A small indoor robot's battery is changed through an opening low in its back, and we need the door. Measure from the floor under the neck axis: x across, y rearward, z up.

- **Opening:** x ±41.5, top at z 51.2, top corners 19.2 mm, widening inward by 0.55° a side. The floor moulding ends at y 71.8, underside at z 7.8.
- **Outer face:** continues the shell, nearly straight across. On the middle line y is 81.5 at z 10.5, 85 at 15, 87.5 at 23, 89 at 36 and 89.5 at 55.
- **Tabs:** two, with M2 threads, at x ±36.3, z 25.5. Their rear faces lie at y 83. They are ABS, 2 mm thick and 7 mm high, and reach in from the opening's sides.
- **Battery:** 130 g, 52 mm wide, z 33 to 48, ending at y 79. Its two leads leave that end at x 18.5 and 23.5, z 40.5, and bend down within 7 mm of it. It must not slide out. In a parcel drop it may push rearward with 65 N.

Learners open the door often. Yearly need: 10,000.

The door has to follow the shell, come off easily and hold the battery. ABS, injection moulded, suits the volume, with a 2.2 mm wall.

At the sides and top, its edge stays about 0.4 mm clear of the opening and carries the same 0.55° of draft. There the outer 1.3 mm of the rim is sunk 0.4 mm below the skin, so a slight misfit leaves no proud edge. The lower edge has no step: it stands 0.2 mm behind the floor moulding and 0.2 mm above its underside.

Two wells, 4.6 mm across, take the M2 heads. Each has a 2 mm floor that sits on its tab at y 83, so the screw clamps solid plastic and its head stays under the skin.

Two upright ribs reach forward to y 79.5, half a millimetre behind the battery. Their ends are 1.2 x 11 mm, so 65 N gives 65 / 26 = 2.5 MPa in the ribs. Ribs and wells lie along y, and the tongues at the top are free before and behind, so the mould needs no slide.

The push comes at z 40.5, above the screws. With its top free, the door would tip until its lower edge bears on the floor moulding at about z 9. The screws would then carry 65 x 31.5 / 16.5 = 124 N, 62 N each. That would bend a tab's root, 5.2 mm from the screw, with 62 x 5.2 / (7 x 2² / 6) = 69 MPa, and ABS yields at about 40. So two tongues at x ±14.6, each 10 mm wide and 2 mm thick, reach 2.5 mm up behind the shell's 2.2 mm wall with 0.2 mm of play. They bear at their tips, at z 53.7. The screws' load is then 65 x 13.2 / 28.2 = 30 N, and the tabs' stress 17 MPa. The tongues take the other 35 N. Each stands on a foot 2 mm high inside the door's top edge, which bends with 17.5 x 3.9 / (10 x 2² / 6) = 10 MPa. The door goes in top first, then swings shut onto its tabs.

The part in CadQuery (millimetres):

```python
"""Hatch."""

import math
import cadquery as cq

Y = cq.Vector(0, 1, 0)
SIDES = (1, -1)  # the robot's left and right; it looks along -y
RIB = 1.2
DRAFT = 1.0
RIB_DRAFT = 0.6
SMALL_CLEAR = 2.5
SMALL_WELL = 4.6
TORSO_WALL = 2.2
TORSO_SEAM = -4  # y of the joint between the shells
TORSO_ROWS = [
    (8, 38, 0, -36, 72, 7, 8), (8.7, 51, 0, -42, 77.5, 7, 8), (10.5, 61, 0, -48, 81.5, 7, 8), (15, 70, 0, -54.5, 85, 7, 9),
    (23, 76, 0, -59.5, 87.5, 7, 10), (36, 79.5, 0, -63.5, 89, 8, 12), (55, 81, 0, -67, 89.5, 9, 13), (80, 81, 0, -68, 88.5, 10, 14),
    (105, 81, 0, -65.5, 84.5, 9.5, 14), (128, 81, 0, -60.5, 77, 8.5, 14), (150, 81, 0, -53, 65.5, 7.5, 13), (161, 81, 0.2, -47.5, 57.5, 7, 12),
    (166.5, 81.3, 1, -44.5, 53, 6.5, 11), (170, 82.3, 3.7, -42.3, 50.3, 6, 10), (173.5, 84, 6, -40, 47, 5.5, 9), (177.5, 85.5, 6.3, -37, 43, 5, 8.5),
    (182, 86.5, 3.8, -33, 38.5, 5, 8), (185, 85, 1.5, -29.5, 35, 5, 7), (187, 76, 0.5, -27.5, 32.5, 4.5, 6), (188.8, 62, 0, -25.5, 29.5, 4, 5),
    (190.2, 42, 0, -23, 26.5, 3.5, 4), (190.9, 25, 0, -19, 21, 3, 3)]
LEDGE = (12, 18)
LEDGE_BLEND = 14
BAND = 41.3  # half width of the door, before its clearance
HATCH_TOP, HATCH_CORNER, HATCH_END = 51, 19, 72
HATCH_SCREW, HATCH_SEAT, HATCH_TAB = (36.3, 25.5), 85, 83
HATCH_RIM = (1.3, 0.4)  # width and depth of the step along its sides and top
TONGUE_X, TONGUE_Y, TONGUE_Z = (9.6, 19.6), (85.05, 87.05), (48.8, 53.7)  # two tongues behind the shell, 0.2 clear of its wall
PACK, PACK_Y, PACK_Z = (52, 73, 15), 6, 33  # five AA cells side by side
PACK_PLAY = 0.5


def tan(degrees):
    return math.tan(math.radians(degrees))


def peg(start, way, length, d, draft=RIB_DRAFT):
    """A round post or cored hole, d across at its start, that widens along way by its draft."""
    if draft:
        return cq.Solid.makeCone(d / 2, d / 2 + length * tan(draft), length, start, way)
    return cq.Solid.makeCylinder(d / 2, length, start, way)


def rib(xs, ys, zs, draft=RIB_DRAFT):
    """A drafted block. Along y its span runs from tip to root; the other two spans hold at the tip."""
    (x0, x1), (z0, z1), ends = sorted(xs), sorted(zs), []
    for y, more in zip(ys, (0, abs(ys[1] - ys[0]) * tan(draft))):
        corners = [(x0 - more, y, z0 - more), (x0 - more, y, z1 + more), (x1 + more, y, z1 + more), (x1 + more, y, z0 - more)]
        ends.append(cq.Wire.makePolygon([cq.Vector(*c) for c in corners], close=True))
    return cq.Solid.makeLoft(ends, True)


def blend(rows, s):
    """The row at s (0 for the first, 1 for the second ...), on curves that pass through the given rows and never overshoot them."""
    steps = [math.hypot(b[0] - a[0], b[1] + b[2] - a[1] - a[2]) for a, b in zip(rows, rows[1:])]
    rates = [[(v - u) / h for u, v in zip(a, b)] for a, b, h in zip(rows, rows[1:], steps)]
    slopes = [rates[0], *([2 * p * q / (p + q) if p * q > 0 else 0 for p, q in zip(a, b)] for a, b in zip(rates, rates[1:])), rates[-1]]
    k = min(max(int(s), 0), len(steps) - 1)
    t, h = s - k, steps[k]
    return [(1 + 2 * t) * (1 - t) ** 2 * a + t * (1 - t) ** 2 * h * p + t * t * (3 - 2 * t) * b + t * t * (t - 1) * h * q
            for a, b, p, q in zip(rows[k], rows[k + 1], slopes[k], slopes[k + 1])]


def torso_section(side, s, count=48):
    """Points of the front (-1) or rear (1) half of the torso's level section at row s, from flank to flank."""
    z, half, ledge, front, back, *full = blend(TORSO_ROWS, s)
    below, above = blend(TORSO_ROWS, s - 0.3), blend(TORSO_ROWS, s + 0.3)
    depth, n = (back - TORSO_SEAM, full[1]) if side > 0 else (TORSO_SEAM - front, full[0])
    lean = min(tan(DRAFT) * depth * math.hypot(1, (above[1] - below[1]) / (above[0] - below[0])), 0.5 * half)
    points = []
    for k in range(count + 1):
        turn = math.pi * k / count + 0.13 * math.sin(4 * math.pi * k / count)
        c, r = math.cos(turn), abs(math.sin(turn))
        c, r = (v / (abs(c) ** n + r ** n) ** (1 / n) for v in (c, r))
        fade = min(max((depth * r - LEDGE[side > 0]) / LEDGE_BLEND, 0), 1)
        points.append(cq.Vector(c * (half - lean * r + ledge * (1 - 0.08 * r) * (1 - fade * fade * (3 - 2 * fade))), TORSO_SEAM + side * depth * r, z))
    return points


def torso(side, inset=0.0):
    """The front (-1) or rear (1) half of the torso as a solid, inset under its skin. It runs on a little past the seam."""
    last, wires = len(TORSO_ROWS) - 1, []
    for s in (k / 2 for k in range(2 * last + 1)):
        here, below, above = (torso_section(side, s + d) for d in (0, -0.05, 0.05))
        points = []
        for k, p in enumerate(here):
            along = here[min(k + 1, len(here) - 1)] - here[max(k - 1, 0)]
            points.append(p - along.cross(above[k] - below[k]).normalized() * (side * inset))
        if s in (0, last):
            points = [cq.Vector(p.x, p.y, points[0].z) for p in points]
        for end, near in ((0, 1), (-1, -2)):
            way = points[end] - points[near]
            points[end] = points[near] + way * ((TORSO_SEAM - side * (0.5 + inset / 4) - points[near].y) / way.y)
        skin = cq.Edge.makeSpline(points, parameters=[float(k) for k in range(len(points))])
        wires.append(cq.Wire.assembleEdges([skin, cq.Edge.makeLine(points[-1], points[0])]))
    return cq.Solid.makeLoft(wires)


def doorway(top, corner, ys, more=0.0, draft=0.0):
    """The door's outline, drawn through the skin: round at its top corners, and drafted from the first y to the second."""
    ends = []
    for y, grow in zip(ys, (more, more + abs(ys[1] - ys[0]) * tan(draft))):
        end = cq.Workplane("XZ", origin=(0, y, 0)).rect(2 * (BAND - corner), 2 * (top - corner)).offset2D(corner + grow)
        ends.append(end.val())
    return cq.Solid.makeLoft(ends, True)


def both(x, y, z):
    return [cq.Vector(s * x, y, z) for s in SIDES]


HATCH_BOSSES = both(HATCH_SCREW[0], HATCH_TAB, HATCH_SCREW[1])

room = cq.Workplane(obj=torso(1, TORSO_WALL))
for p in HATCH_BOSSES:
    room = room.cut(peg(p, Y, 10, SMALL_WELL + 2.4))
for s in SIDES:
    # they keep the battery in
    room = room.cut(rib((s * 14, s * (14 + RIB)), (PACK_Y + PACK[1] + PACK_PLAY, 95), (PACK_Z + 2, PACK_Z + PACK[2] - 2)))
    # they keep the door's top in
    room = room.cut(rib((s * TONGUE_X[0], s * TONGUE_X[1]), (TONGUE_Y[0], 95), TONGUE_Z))

panel = cq.Workplane(obj=doorway(HATCH_TOP, HATCH_CORNER, (92, HATCH_END), -0.2 - HATCH_RIM[0], 0.55)).intersect(cq.Workplane(obj=torso(1)))
hatch = (
    cq.Workplane(obj=doorway(HATCH_TOP, HATCH_CORNER, (92, HATCH_END), -0.2, 0.55))
    .intersect(cq.Workplane(obj=torso(1, HATCH_RIM[1])))
    .union(panel)
    .union(cq.Workplane(obj=rib((-21, 21), (80, TONGUE_Y[1]), (45, 60))))  # the room leaves only the tongues of this
    .cut(room)
)
for p in HATCH_BOSSES:
    hatch = hatch.cut(peg(cq.Vector(p.x, HATCH_SEAT, p.z), Y, 10, SMALL_WELL)).cut(peg(p, Y, 5, SMALL_CLEAR, 0))

result = hatch
```
